Over the right wheel suspension of a mobile robot, this part holds the tops of two guide posts and takes the push of the spring between them. Measured forward from the spring's axis, the posts stand at ±42 mm, each with a 9 mm spigot 2.5 mm long and an M6 screw from above. The spring's M8 screw runs in a weld nut with a 10.5 mm pilot, and pushes up with as much as 200 N. Bulkheads stand at 60 and -123 mm, with M5 screws through them 16 mm inboard and 6 mm outboard of the axis, 19 mm above the post shoulders. A tray lies on top, held by M5 screws at 21 and -95 mm. The sliding carrier below comes within 4 mm of the post shoulders' level and 5 mm of the front bulkhead. Indoor use; 300 a year.

The posts tie this part down, so the spring bends it over the 84 mm between them: 200 × 84 / 4 = 4.2 N m. At the nut's hole 30 mm of width is left. In 3 mm S235 that gives 90 MPa; in 1.9 mm sheet it would give 230 MPa, which is yield.

It is a laser-cut strip 41 mm wide, bent into a shallow channel 183 mm long that fills the space between the bulkheads. The 28 mm flanges point up. Pointing down, the front one with its press nuts would use up the 5 mm beside the carrier.

The two post holes are reamed to 9 mm, since they set the posts parallel, and stay masked when the part is zinc-plated. A 10.7 mm hole takes the weld nut's pilot. Six 6.4 mm holes take M5 press nuts, two for the tray and four for the bulkheads.

The model, in CadQuery:

```python
"""Right bridge. Holds the posts' upper ends and the spring's adjuster; z = 0 is its underside.
x runs outboard and y forward from the robot's middle; the spring's axis stands at x = 88, y = 5."""

import cadquery as cq

PLATE = 3.04
CLINCH = {3: (4.2, 6.3, 1.5), 4: (5.4, 7.9, 2), 5: (6.4, 8.7, 2)}  # shank, body, height
WELD_NUT = {6: (8, 11, 5), 8: (10.5, 14, 6.5)}
SKIRT_Z = 96
AXLE_Y = 5
POST_X = 88
POST_PITCH = 84
POST_L = 125
SPIGOT_HOLE = 9
ADJUSTER_D = 8
BASE_TOP = SKIRT_Z + PLATE
BRIDGE_Z = BASE_TOP + POST_L
CARRIERS = [(s * POST_X, AXLE_Y) for s in (1, -1)]
POSTS = [(x, y + t * POST_PITCH / 2) for x, y in CARRIERS for t in (1, -1)]
BAY_REAR = -118
BAY_FRONT = 65
BULKHEAD_X = 103
BRIDGE_X, BRIDGE_RISE, BRIDGE_HOLES_X, BRIDGE_HOLE_Z = (62, BULKHEAD_X), 28, (72, 94), 243
TRAY_SCREWS = [(s * POST_X, y) for s in (1, -1) for y in (-90, 26)]

width = BRIDGE_X[1] - BRIDGE_X[0]
depth = BAY_FRONT - BAY_REAR

# Bent sheet: the inner radius is one thickness
inside = (
    cq.Workplane("XY", origin=(BRIDGE_X[0], BAY_REAR + PLATE, PLATE))
    .box(width, depth - 2 * PLATE, BRIDGE_RISE, centered=False)
    .edges("|X and <Z")
    .fillet(PLATE)
)
bridge = (
    cq.Workplane("XY", origin=(BRIDGE_X[0], BAY_REAR, 0))
    .box(width, depth, BRIDGE_RISE, centered=False)
    .edges("|X and <Z")
    .fillet(2 * PLATE)
    .cut(inside)
)

# Holes in the floor: posts, adjuster's weld nut, tray screws
bridge = (
    bridge.copyWorkplane(cq.Workplane("XY", origin=(0, 0, PLATE)))
    .pushPoints(POSTS[:2])
    .hole(SPIGOT_HOLE)
    .pushPoints(CARRIERS[:1])
    .hole(WELD_NUT[ADJUSTER_D][0] + 0.2)
    .pushPoints(TRAY_SCREWS[:2])
    .hole(CLINCH[5][0])
)

# Holes through both upright flanges
bridge = (
    bridge.copyWorkplane(cq.Workplane("XZ", origin=(0, BAY_REAR, 0)))
    .pushPoints([(x, BRIDGE_HOLE_Z - BRIDGE_Z) for x in BRIDGE_HOLES_X])
    .hole(CLINCH[5][0])
)

result = bridge
```
